Hold a small servo motor that drives a vertical screw through a toothed belt, and let the belt be tensioned.

Datum: the motor's axis, at its flange. The motor hangs below with its shaft up. It weighs 0.65 kg, has a 40 mm square flange, a 30 mm pilot 3 mm high and four M4 screws on a 46 mm circle. The pulley, 26 mm in diameter, begins 10 mm up; the belt's middle is 24 mm up and pulls to the right, with up to 83 N from the motor's peak torque plus its pretension.

A base plate stands 24 mm behind the axis. It has two level slots, 15 and 28 mm up, in which M4 screws from behind can move 2.5 mm either way.

Room: 22 mm to the right, 24 mm to the left, 33 mm ahead, 38 mm up. On the left, 9 mm behind the axis, the end of an M3 screw stands in to 21.7 mm from the axis; its middle is 1 mm below the flange's level, so it reaches 0.5 mm above it. A guard of 1.5 mm sheet lies 9 mm up. For the mount it is cut out from 14.5 mm behind the axis back to the base plate, 13.5 mm to the left and 20.7 mm to the right. The head accelerates at 0.5 g. 150 a year.

The motor needs a level plate and the slots an upright face, square to each other so that the belt runs true. I mill both from one block of 6061-T6; a bent bracket would have to be trued.

The plate is 41 mm wide, flush with the motor on the left and 1 mm wider on the right, and runs back to the base plate. At 8 mm thick it gives the M4 threads two diameters and stays 1 mm below the guard and 2 mm below the pulley. A 30.04 mm bore centres the pilot.

A leg, 20 mm wide and 8 mm thick, rises behind the pulley to 34 mm. It leaves 3 mm to the pulley's rim and 1.5 mm to the guard's edge. Its two threads, at 15 and 28 mm, lie below and above the belt's middle at 24 mm, so the pull passes between the screws and does not tip the motor.

To tension the belt, loosen both screws, slide the mount to the left and tighten. It can go 1.7 mm to the left, not the slots' 2.5 mm, before the motor and the plate meet the end of the M3 screw; that takes up 3.4 mm of belt. With the plate 1 mm wider than the motor on this side too, it could go only 0.7 mm, and the belt's tolerance and stretch can use that up.

CAD program (CadQuery, mm):

```python
"""Z motor mount."""

import cadquery as cq

# 100 W with brake
SERVO_SIDE = 40
SERVO_PILOT = 30
SERVO_CIRCLE = 46
SERVO_SCREW = 4

PLATE_T = 16
BELT_Y = -40
Z_MOUNT_T = 8
Z_MOUNT_BOLTS = (15, 28)
Z_BLOCK_BACK = -PLATE_T - BELT_Y

half, leg = SERVO_SIDE / 2 + 1, (Z_BLOCK_BACK - 8, Z_BLOCK_BACK)
screw_pitch = SERVO_CIRCLE / 2 ** 0.5

plate = (
    cq.Workplane("XY", origin=(-SERVO_SIDE / 2, -half, 0))
    .box(SERVO_SIDE / 2 + half, half + Z_BLOCK_BACK, Z_MOUNT_T, centered=False)  # flush with the motor on the left, where it slides to tension the belt
    .copyWorkplane(cq.Workplane("XY", origin=(0, 0, Z_MOUNT_T)))
    .pushPoints([(0, 0)])
    .hole(SERVO_PILOT + 0.04)
    .rarray(screw_pitch, screw_pitch, 2, 2)
    .hole(SERVO_SCREW)
)

# A bore with a lead-in at its mouth.
plate = (
    plate.faces("<Z")
    .edges("%CIRCLE")
    .edges(cq.selectors.RadiusNthSelector(-1))
    .chamfer(0.4)
)

bracket = cq.Workplane("XY", origin=(-10, leg[0], 0)).box(
    20, leg[1] - leg[0], Z_MOUNT_BOLTS[1] + 6, centered=False
)
bolt_holes = (
    cq.Workplane("XZ", origin=(0, leg[1], 0))
    .pushPoints([(0, z) for z in Z_MOUNT_BOLTS])
    .circle(4 / 2)
    .extrude(leg[1] - leg[0])
)

result = plate.union(bracket).cut(bolt_holes)
```
